This part turns a thin jet of LPG into the standing pilot flame of a gas range. One flame must heat a thermocouple, another must light the burner, and a spark must light them all. Heights are from the hood's lower end, in mm.

- Mount: a male M10x1 thread reaching up to 5, with a lock nut below. The hood is turned to its aim, then locked.
- Jet: on the axis, 6 across flats, tip at 9; 160 W at 30 mbar.
- Thermocouple: a 3 diameter tip, 16 from the axis, from height 26 to 38.
- Burner: on the opposite side, top face at 33, ports about 22 from the axis on that line.
- Spark wire: end 10 from the axis at height 34, at right angles to the line from thermocouple to burner. The gap to the hood must be 3 to 5.
- The fitter must be able to see or feel the aim.
- Heat and spills. 4,000 a year.

The hood is a small burner in itself, turned from 14 mm free-cutting brass bar and cross-drilled.

Gas leaves the jet at 9 mm. Two 3 mm air holes at 11 mm, just above the tip, let it draw air into a 9 mm chamber. A 6 mm bore then mixes the two on the way up.

Equal ports all round would spread 160 W into short flames, so the ports differ. Two of 3 mm, on opposite sides at 34 mm, face thermocouple and burner. Their flames are estimated at 14 mm, against 8.5 mm to the thermocouple and about 16 to the burner's ports straight ahead; lighting is to be tested. Two of 1.5 mm stand at right angles, so one faces the spark. Four more, 2 mm lower, carry the flame round.

The top is 12 mm in diameter, which makes the spark gap 10 - 6 = 4 mm.

The air holes lie in line with the large ports. A pin pushed through them shows the aim and turns the hood.

CAD program (CadQuery, mm):

```python
"""Pilot hood."""

import cadquery as cq

POST_T = 2
PILOT_D = 14
PILOT_THREAD = 10
PILOT_THREAD_L = 14
PILOT_NUT_H = 3
HOOD_Z = 2 * PILOT_NUT_H + 1  # above the sheet that carries the mount: the mount's own nut, a gap of one pitch, then the hood's lock nut, so the hood can be locked at any angle
HOOD_H, HOOD_FOOT, HOOD_TOP_D, HOOD_BORE, HOOD_CHAMBER, HOOD_AIR_D, HOOD_AIR_Z = 40, 18, 12, 6, 14, 3, 11
HOOD_PORT_Z = 34  # just above the burner's top face, level with the spark and the thermocouple's tip
HOOD_PORTS = ((3, 0, HOOD_PORT_Z), (1.5, 90, HOOD_PORT_Z), (1.5, 45, HOOD_PORT_Z - 2), (1.5, 135, HOOD_PORT_Z - 2))
HOOD_BORE_L, HOOD_THREAD_L = HOOD_PORT_Z + 2.5, PILOT_THREAD_L - POST_T - HOOD_Z + 1.5


def turned(*points):
    """A round piece about z, from the (radius, z) points of its half section."""
    return cq.Workplane("XZ").polyline(points).close().revolve(360, (0, 0), (0, 1))


def pierced(d, angle, z):
    """A round hole right across the hood at height z, turned about z from the x axis."""
    hole = cq.Workplane("YZ").center(0, z).circle(d / 2).extrude(PILOT_D, both=True)
    return hole.rotate((0, 0, 0), (0, 0, 1), angle)


def drilled(d, depth):
    """A blind hole up along z that ends in the drill's point."""
    return turned((0, 0), (d / 2, 0), (d / 2, depth), (0, depth + 0.3 * d))


r, top = PILOT_THREAD / 2, HOOD_TOP_D / 2
hood = turned((r, 0), (PILOT_D / 2, 0), (PILOT_D / 2, HOOD_FOOT - 2), (top, HOOD_FOOT), (top, HOOD_H), (0, HOOD_H),
              (0, HOOD_THREAD_L), (r, HOOD_THREAD_L))
# the chamber round the jet, and the mixing tube
hood = hood.cut(drilled(PILOT_THREAD - 1, HOOD_CHAMBER)).cut(drilled(HOOD_BORE, HOOD_BORE_L))
hood = hood.cut(pierced(HOOD_AIR_D, 0, HOOD_AIR_Z))
for d, angle, z in HOOD_PORTS:
    hood = hood.cut(pierced(d, angle, z))

result = hood
```
